The left front corner of a racing quadcopter's nose lands on grass and concrete and wants a replaceable cushion, 3,000 a year. Take as datum the axis of an M2 screw where it leaves the outer face of a 5 mm thick metal cheek. The cheek's toe ends 3.5 mm below the axis and reaches 3.3 mm ahead of it; between the two its edge slopes, from 0.4 mm below the axis at the front to 0.3 mm behind it at the foot. The floor plate behind the toe starts 4.0 mm behind the axis and lies from 3.5 to 0.5 mm below it; its side lies 0.2 mm inside the cheek's outer face and flares out from about 6 mm behind the axis. Under the plate sits the head of an M3 screw, 5.7 mm across, which begins 5.95 mm behind the axis. The ground is 5.5 mm below. The screw has a cap head 3.8 mm across and 2 mm high, is 10 mm long and must reach at least 3 mm into a bar behind the cheek.

A cushion that is scraped along concrete calls for a tough, soft material, so it is TPU, injection moulded.

The piece is a cup round the toe. Its outer wall is 3.6 mm thick. A lip runs 7 mm inward, under the whole 5 mm cheek and 2 mm past it, so the toe stands on about 1.9 mm of TPU. A front wall covers the toe's leading edge, and the heel reaches back far enough to take in the floor plate's front corner, yet stops about 0.5 mm short of the screw head under the plate. The toe keeps the bumper from turning, so one screw is enough.

Under the screw head the wall is counterbored to 1.4 mm, which leaves 3.6 mm of thread in the bar. The counterbore is 2.2 mm deep, so the 2 mm head lies 0.2 mm below the wall's face. With a 2.8 mm wall over the same seat the head would stand 0.6 mm proud, and in a scrape along its side the concrete would meet steel before TPU and wear the socket that is needed to change the bumper. A bevel of about 2 mm along the lower outer edge lets the corner slide instead of digging in. Walls have 1° of draft, and the edges where the mould halves shut lean 4°.

The model, in FreeCAD:

```python
"""Left bumper. Built about the screw's axis, which is also that of the bar behind the cheek (the chin bar), from the outer face of the cheek (the cage's side). X points outward, -Y ahead and Z up."""

import math
import FreeCAD as App
import Part
from FreeCAD import Vector

M2_HOLE = 2.2
DRAFT, SHUT_OFF = 1, 4  # an edge at which cavity and core shut on each other leans further than a wall
SHUT_SLOPE = math.tan(math.radians(SHUT_OFF))
PLATE_T = 3
ARM_Z = 5
BOTTOM_Z = ARM_Z - PLATE_T
PIVOT_Z = 21.5
CAGE_TOE = BOTTOM_Z - PIVOT_Z
CHIN = (-16.3, -16)
BUMPER_WALL, BUMPER_LIP, BUMPER_SEAT, BUMPER_BEVEL = 3.6, 7, 1.4, 2.2  # wall less seat sinks the screw's 2 mm head
BUMPER_HEEL, BUMPER_LIP_TOP = 5.3, 1.6  # behind and above the chin bar's axis, at the cage's outer face


def outline(points):
    """A closed polygon."""
    return Part.makePolygon(points + points[:1])


def drafted(corners, x, length, taper):
    """A prism along X from counterclockwise corners (y, z) at x, narrowing by the taper in degrees."""
    axis = Vector(1, 0, 0)
    grow = -abs(length) * math.tan(math.radians(taper))
    near = [Vector(x, y, z) for y, z in corners]
    normals = [(b - a).normalize().cross(axis) for a, b in zip(near, near[1:] + near[:1])]
    far = []
    for i, point in enumerate(near):
        before, after = normals[i - 1], normals[i]
        shift = (before + after) * (grow / (1 + before.dot(after)))
        far.append(point + shift + axis * length)
    return Part.makeLoft([outline(near), outline(far)], True, True)


def bumper_room():
    """What the cage's toe and the bottom plate take up inside the left bumper, and the room over its lip."""
    floor, lip = CAGE_TOE - CHIN[1], BUMPER_LIP_TOP
    toe = drafted(
        [(-3.7, lip), (-3.4, -0.5), (0.2, floor), (9, floor), (9, lip + 1), (-3.7, lip + 1)],
        0, -BUMPER_LIP - 1, -DRAFT,
    )
    over_lip = drafted([(-8, lip), (9, lip), (9, 6), (-8, 6)], 0, -BUMPER_LIP - 1, -SHUT_OFF)
    return toe.fuse(over_lip).removeSplitter()


def behind_bumper():
    """All that lies behind the left bumper's leaning heel."""
    reach = 2 * BUMPER_LIP
    points = [Vector(x, BUMPER_HEEL - x * SHUT_SLOPE, -reach) for x in (-reach, reach)]
    points += [Vector(reach, reach, -reach), Vector(-reach, reach, -reach)]
    return Part.Face(outline(points)).extrude(Vector(0, 0, 2 * reach))


floor = -PIVOT_Z - CHIN[1]
bumper = drafted(
    [(-5.6, 2.2), (-5.2, -1.4), (-0.4, floor), (6.3, floor), (6.3, -0.8), (2.6, 3.3), (-3.2, 3.3)],
    -BUMPER_LIP, BUMPER_LIP + BUMPER_WALL, DRAFT,
)
bumper = bumper.cut(behind_bumper())
outer_face = max(bumper.Faces, key=lambda f: f.CenterOfMass.x)
bumper = bumper.makeChamfer(0.5, outer_face.Edges)

# the skid's bevel
bevel = Part.Face(outline([
    Vector(BUMPER_WALL - BUMPER_BEVEL, -BUMPER_LIP, floor),
    Vector(BUMPER_WALL, -BUMPER_LIP, floor),
    Vector(BUMPER_WALL, -BUMPER_LIP, floor + BUMPER_BEVEL),
])).extrude(Vector(0, 2 * BUMPER_LIP, 0))
bumper = bumper.cut(bevel)
bumper = bumper.cut(bumper_room())

outer, inward = Vector(BUMPER_WALL, 0, 0), Vector(-1, 0, 0)
hole = Part.makeCylinder(M2_HOLE / 2, BUMPER_WALL + BUMPER_LIP, outer, inward)
head = Part.makeCylinder(2.05, BUMPER_WALL - BUMPER_SEAT, outer, inward)
bumper = bumper.cut(hole.fuse(head))

result = bumper.removeSplitter()
Part.show(result)
```
